A sprung latch on a multirotor's folding arm needs a plate on the hub's deck that holds the arm straight for flight and again when it is folded by 22.5°. With the origin on the arm's axis at the joint's face and x outward, the arm turns towards +y about an upright 6 mm pin at (-12, 16); M3 threads lie under the deck at (-22.5, ±16.5); the latch's dog, 3 mm wide, has an 11° wedge that works at x -14.5, 2.3 mm over the deck; and a ridge on the arm, 12 mm wide about the axis and standing from x 8 to 18, can serve as a stop. The motor's torque is 1.6 N m, dust and spray get in, and of the 600 plates a year half go on mirrored arms.

The dog slides over this plate at every fold and its wedge bears on one edge, so the plate is 420 stainless steel, hardened to 45 HRC. It is 2.28 mm thick and laser cut.

Only the flight position must be exact. There the window is milled and the pin hole reamed to 6.03 mm. The pin and a close 3.1 mm screw hole, 32.5 mm across from it, place the plate; the other screw hole is 3.4 mm. The folded window has 0.3 mm of play.

Between the windows the dog rides on a sector of 21.8 mm radius, so the latch stays up until it can drop. The torque loads the window with 1.6 / 0.016 = 100 N. The web behind it is 2.4 mm at its narrowest, which gives about 9 MPa in shear.

A horn reaching 28 mm from the pin stops the ridge. Every feature goes right through, so the plate is turned over for mirrored arms.

The part in CadQuery (millimetres):

```python
"""Inner index plate. x and y are the arm's; z = 0 is the deck's top face, on which the plate lies."""

import math
import cadquery as cq

CLEAR = {3: 3.4, 4: 4.5, 6: 6.6}
ARM_COUNT = 8
ARM_STEP = 360 / ARM_COUNT
FOLD_PIN = (-12, 16)
INNER_FOLD = ARM_STEP / 2
FOLD_PIN_D = 6
INDEX_SCREWS = [(-22.5, -16.5), (-22.5, 16.5)]
RIDGE_W = 12
INDEX_T, INDEX_R, INDEX_BACK, INDEX_HALF, INDEX_HORN = 2.28, 21.8, -27, 21, 28
INDEX_CLOSE = 3.1  # the screw far from the pin fits closely, and keeps the plate from turning
DOG_X = -14.5
DOG_WINDOW, DOG_PLAY = (3.8, 4.8), 0.3


def sin(a):
    return math.sin(math.radians(a))


def cos(a):
    return math.cos(math.radians(a))


def tan(a):
    return math.tan(math.radians(a))


def turn(points, angle):
    """Outline points, turned about the origin."""
    return [(x * cos(angle) - y * sin(angle), x * sin(angle) + y * cos(angle), *rest) for x, y, *rest in points]


def outline(points):
    """A closed wire through the corners (x, y), or (x, y, radius) where they are rounded."""
    spots, runs = [cq.Vector(p[0], p[1]) for p in points], []
    for k, p in enumerate(points):
        back = (spots[k - 1] - spots[k]).normalized()
        on = (spots[(k + 1) % len(spots)] - spots[k]).normalized()
        half, r = math.degrees(back.getAngle(on)) / 2, p[2] if len(p) > 2 else 0
        if r:
            middle = spots[k] + (back + on).normalized() * (r / sin(half) - r)
            runs.append([spots[k] + back * (r / tan(half)), middle, spots[k] + on * (r / tan(half))])
        else:
            runs.append([spots[k]])
    end = runs[0][-1]
    path = cq.Workplane("XY").moveTo(end.x, end.y)
    for run in runs[1:] + runs[:1]:
        if (run[0] - end).Length > 1e-6:
            path = path.lineTo(run[0].x, run[0].y)
        if len(run) == 3:
            path = path.threePointArc(run[1], run[2])
        end = run[-1]
    return path.close()


def mirrored(half):
    """A whole outline from its half on +y."""
    return half + [(x, -y, *r) for x, y, *r in half[::-1]]


def swung(points, angle):
    """Points of the arm, in its plan, when it is folded by that angle."""
    px, py = FOLD_PIN
    return [(px + x, py + y, *r) for x, y, *r in turn([(x - px, y - py, *r) for x, y, *r in points], angle)]


def dog_window(face):
    """The corners of a window whose working face lies at that x."""
    return mirrored([(face, DOG_WINDOW[1] / 2, 0.8), (face - DOG_WINDOW[0], DOG_WINDOW[1] / 2, 0.8)])


angle = INNER_FOLD

(px, py), flank, sweep = FOLD_PIN, RIDGE_W / 2, angle + 30
foot = [(INDEX_BACK, INDEX_HALF + 1, 4), (INDEX_BACK, -INDEX_HALF, 4), (INDEX_BACK + 9, -INDEX_HALF, 4), (px - 4, py - INDEX_R, 3)]
sector = [(px + INDEX_R * tan(sweep / 2), py - INDEX_R, INDEX_R), *swung([(px + 3, py - INDEX_R, 2)], sweep)]
horn = [(px + 15.5, flank, 2), (px + INDEX_HORN, flank, 1), (px + INDEX_HORN, flank + 7, 3), (px + 5, py + 7, 3)]

plate = (
    outline(foot + sector + swung(horn, angle))
    .extrude(INDEX_T)
    .cut(cq.Workplane("XY").pushPoints([FOLD_PIN]).circle((FOLD_PIN_D + 0.03) / 2).extrude(INDEX_T))
    .cut(cq.Workplane("XY").pushPoints(INDEX_SCREWS[:1]).circle(INDEX_CLOSE / 2).extrude(INDEX_T))
    .cut(cq.Workplane("XY").pushPoints(INDEX_SCREWS[1:]).circle(CLEAR[3] / 2).extrude(INDEX_T))
    .cut(outline(dog_window(DOG_X)).extrude(INDEX_T))
    .cut(outline(swung(dog_window(DOG_X + DOG_PLAY), angle)).extrude(INDEX_T))
)

result = plate
```
